Design the servo's output gear and shaft, 10,000 a year, 2.45 N·m at stall. The case seam is z = 0.

- Drive: 12-tooth pinion, module 0.4, 20°, shift +0.4, z = 1.7 to 6.25, 11.0 centres, ratio 43:12.
- Bearings, both 6 x 13 x 3.5: the upper, z = 8.6 to 12.1, has its outer ring fixed; the lower, z = −0.4 to 3.1, has its inner ring on a fixed spigot. Up to 368 N.
- O-ring on a 6 mm shaft, z = 12.2 to 13.4.
- Horn from z = 15.5: 25-tooth spline, 5.9 over 5.3, M3 centre thread.
- Sensor shaft: 3 mm wide, sprung flats 1.9 apart, z = 3.1 to 6.1.
- Travel: 180° anticlockwise from +x. Cover stops 98° either side of +x, z = 6.4 to 8.6, from radius 6.8 out.
- Room: 16.1 wide below z = 1.5, 18.2 above. Two wheels on the pinion's axle, towards −x, overlap this gear: one above, z = 6.25 to 8.45, up to 3.62 from the shaft's axis; one below, z = −1.6 to −0.6, up to 3.32 from it.

Teeth, spline, stop lug and a blind slot meet in one small part. Metal injection moulding forms them together in 420 stainless. Afterwards the M3 thread is tapped, the part is hardened, and only the two bearing seats are ground.

The gear has 43 teeth with a shift of −0.4, 17.68 mm across. Below it a 15.2 mm skirt holds the lower bearing's outer ring in a 12.99 mm seat, leaving a 1.1 mm wall. The journal is 5.99 mm and also carries the O-ring.

The slot is 1.8 mm wide, so it pinches the sensor's sprung flats and leaves no backlash. The lug stands at −90°, which puts it on +x at mid-travel, and reaches a radius of 7.8 mm.

Coring 1.3 mm deep evens out the web, except for a spoke under the lug. At the spline's root, less the thread, torsion is 2,450 / 26 = 94 MPa.

CAD program (build123d, mm):

```python
"""Output gear. Metal injection moulded in one with its stop lug, since no hob here cuts the 25T spline"""

import math
from build123d import *

LEAD_IN = 0.3
STAGE_1 = (0.3, 10, 50)
STAGE_4 = (0.4, 12, 43)
PRESSURE_ANGLE, SHIFT, THINNING = 20, 0.4, 0.03  # pinions +SHIFT, wheels -SHIFT; thinning in modules
WHEEL_1_THINNING = 0.15  # for the gear train's first wheel only; this gear takes THINNING
OUTPUT_T = 4.3
OUTPUT_Z = 1.7
SPLINE_TEETH, SPLINE_D, SPLINE_ROOT_D, SPLINE_L = 25, 5.9, 5.3, 4.3
SPLINE_LAND = 0.12
SPLINE_LEAD_IN = 0.4
M3, SHAFT_THREAD_L, SHAFT_SINK = 3, 5.5, 3.5
BEARING = BEARING_BORE, BEARING_D, BEARING_W = 6, 13, 3.5
LOWER_BEARING_Z, SKIRT_D = -0.4, 15.2
SEAT_GRIP, JOURNAL_PLAY, OUTPUT_FLOAT, SEAT_EDGE = 0.01, 0.01, 0.1, 0.2
COLLAR_D = 6.6
RELIEF_D = 11.4
RELIEF_H = 0.3
STOP_L, STOP_W, STOP_REACH, STOP_PROUD, STOP_EDGE = 3, 2.4, 7.8, 2.3, 0.3  # lug on the output gear
CORING_D, CORING_BORE, CORING_H = 13.4, 7.6, 1.3  # in the output gear's web
TRAVEL = 180
CEILING_Z = 8.6
KEY_SLOT_W, KEY_SLOT_L, KEY_SLOT_TOP = 1.8, 4.4, 6.4
HORN_H = 5.6
SINK_H = 1.1
HORN_WEB = 0.8
HORN_Z = 15.5
CHIP_ROOM = 0.7  # in the horn, whose pilot bore runs on beyond the socket's teeth
SOCKET_H = HORN_H - SINK_H - HORN_WEB - CHIP_ROOM
SPLINE_TOP = HORN_Z + SOCKET_H + SPLINE_LEAD_IN - (SPLINE_D - SPLINE_ROOT_D) / 2  # the ends of the socket's teeth stop on the shaft's chamfer
UP = (Align.CENTER, Align.CENTER, Align.MIN)
SEAT_D, JOURNAL_D = BEARING_D - SEAT_GRIP, BEARING_BORE - JOURNAL_PLAY
COLLAR_TOP = CEILING_Z - OUTPUT_FLOAT


def level(z):
    return Plane.XY.offset(z)


def polar(radius, degrees):
    return radius * math.cos(math.radians(degrees)), radius * math.sin(math.radians(degrees))


def tip_d(module, teeth, shift):
    return module * (teeth + 2 + 2 * shift)


def root_d(module, teeth, shift):
    return module * (teeth - 2.5 + 2 * shift)


def wheel_of(stage):
    return stage[0], stage[2], -SHIFT


def thinning(gear):
    return WHEEL_1_THINNING if gear == wheel_of(STAGE_1) else THINNING


def half_tooth(gear, radius):
    """Half the angle that an involute tooth covers at this radius."""
    module, teeth, shift = gear
    alpha = math.radians(PRESSURE_ANGLE)
    there = math.acos(min(1, module * teeth / 2 * math.cos(alpha) / radius))
    at_pitch = (math.pi / 2 + 2 * shift * math.tan(alpha) - thinning(gear)) / teeth
    return math.degrees(at_pitch + math.tan(alpha) - alpha - math.tan(there) + there)


def form_r(gear):
    """The radius at which the root fillet ends and the involute begins."""
    module, teeth, shift = gear
    alpha, pitch_r = math.radians(PRESSURE_ANGLE), module * teeth / 2
    return math.hypot(pitch_r * math.cos(alpha), max(0, pitch_r * math.sin(alpha) - (1 - shift) * module / math.sin(alpha)))


def gear_outline(gear):
    """Spur teeth with fully rounded roots, the first on +X."""
    root, start, tip, pitch = root_d(*gear) / 2, form_r(gear), tip_d(*gear) / 2, 360 / gear[1]
    flank = [(r, half_tooth(gear, r)) for r in (start, (2 * start + tip) / 3, tip)]
    foot, land = flank[0][1], flank[-1][1]
    edges = []
    for turn in (k * pitch for k in range(gear[1])):
        for side in (-1, 1):
            edges.append(Edge.make_three_point_arc(*(polar(r, turn + side * a) for r, a in flank)))
        edges.append(Edge.make_three_point_arc(*(polar(tip, turn + a) for a in (-land, 0, land))))
        edges.append(Edge.make_three_point_arc(polar(start, turn + foot), polar(root, turn + pitch / 2), polar(start, turn + pitch - foot)))
    return Face(Wire(edges))


def star(teeth, flank):
    """Corners of straight-sided teeth, from one flank's (radius, half angle) rows, root first."""
    tooth = [(r, -a) for r, a in flank] + flank[::-1]
    return [polar(r, k * 360 / teeth + a) for k in range(teeth) for r, a in tooth]


def spline(play=0.0):
    """The 25T serration; with play, the horn's socket."""
    root, tip = SPLINE_ROOT_D / 2 + play, SPLINE_D / 2 + play
    return star(SPLINE_TEETH, [(root, 180 / SPLINE_TEETH - math.degrees(SPLINE_LAND / 2 / root)), (tip, math.degrees(SPLINE_LAND / 2 / tip))])


def rim(part, z, radius, x=0.0):
    """The round edge of this radius at height z, about the axis at x."""
    return [e for e in part.edges().filter_by(GeomType.CIRCLE)
            if abs(e.radius - radius) < 1e-4 and (e.arc_center - Vector(x, 0, z)).length < 1e-4]


def turned(*profile):
    """A half section through the Z axis, from (diameter, z) corners."""
    return Plane.XZ * Face(Wire.make_polygon([(d / 2, z) for d, z in profile]))


def output_blank(stock=0.0):
    """The output gear as moulded, with stock a side on its two bearing seats; heights are the case's."""
    journal_top, face_z = SPLINE_TOP - SPLINE_L, OUTPUT_Z + OUTPUT_T
    with BuildPart() as gear:
        extrude(level(OUTPUT_Z) * gear_outline(wheel_of(STAGE_4)), OUTPUT_T, dir=(0, 0, 1))
        # Collar, journal and 25T spline
        with Locations((0, 0, face_z)):
            Cylinder(COLLAR_D / 2, COLLAR_TOP - face_z, align=UP)
            Cylinder(JOURNAL_D / 2 + stock, journal_top - face_z, align=UP)
        chamfer(rim(gear, journal_top, JOURNAL_D / 2 + stock), LEAD_IN + stock)
        with BuildSketch(level(SPLINE_TOP)):
            Polygon(*spline(), align=None)
        extrude(amount=-SPLINE_L - LEAD_IN)
        end_d = SPLINE_D - 2 * SPLINE_LEAD_IN
        revolve(turned((end_d, SPLINE_TOP), (end_d + 2, SPLINE_TOP), (end_d + 2, SPLINE_TOP - 1)), Axis.Z, mode=Mode.SUBTRACT)
        # Coring that evens the walls, but for a spoke under the stop lug
        with BuildSketch(level(face_z)) as coring:
            Circle(CORING_D / 2)
            Circle(CORING_BORE / 2, mode=Mode.SUBTRACT)
            Rectangle(CORING_D, STOP_W + 1, rotation=-TRAVEL / 2, align=(Align.MIN, Align.CENTER), mode=Mode.SUBTRACT)
            fillet(coring.vertices(), 0.5)
        extrude(amount=-CORING_H, mode=Mode.SUBTRACT)
        # Stop lug, at mid-travel on the case's long axis
        with BuildSketch(level(face_z)):
            with PolarLocations(STOP_REACH - STOP_L / 2, 1, -TRAVEL / 2):
                RectangleRounded(STOP_L, STOP_W, STOP_EDGE)
        extrude(amount=STOP_PROUD, taper=0.5)
        # Skirt with the seat of the lower bearing, relieved over its inner ring
        with Locations((0, 0, LOWER_BEARING_Z)):
            Cylinder(SKIRT_D / 2, OUTPUT_Z - LOWER_BEARING_Z, align=UP)
            Cylinder(SEAT_D / 2 - stock, BEARING_W, align=UP, mode=Mode.SUBTRACT)
            Cylinder(RELIEF_D / 2, BEARING_W + RELIEF_H, align=UP, mode=Mode.SUBTRACT)
        chamfer(rim(gear, LOWER_BEARING_Z, SEAT_D / 2 - stock), SEAT_EDGE + stock)
        # Key slot that turns the potentiometer
        with BuildSketch():
            SlotOverall(KEY_SLOT_L, KEY_SLOT_W)
        extrude(amount=KEY_SLOT_TOP, mode=Mode.SUBTRACT)
    return gear.part


with BuildPart() as gear:
    add(output_blank())
    with Locations((0, 0, SPLINE_TOP)):
        CounterSinkHole(M3 / 2, SHAFT_SINK / 2, SHAFT_THREAD_L, counter_sink_angle=90)

result = gear.part
```
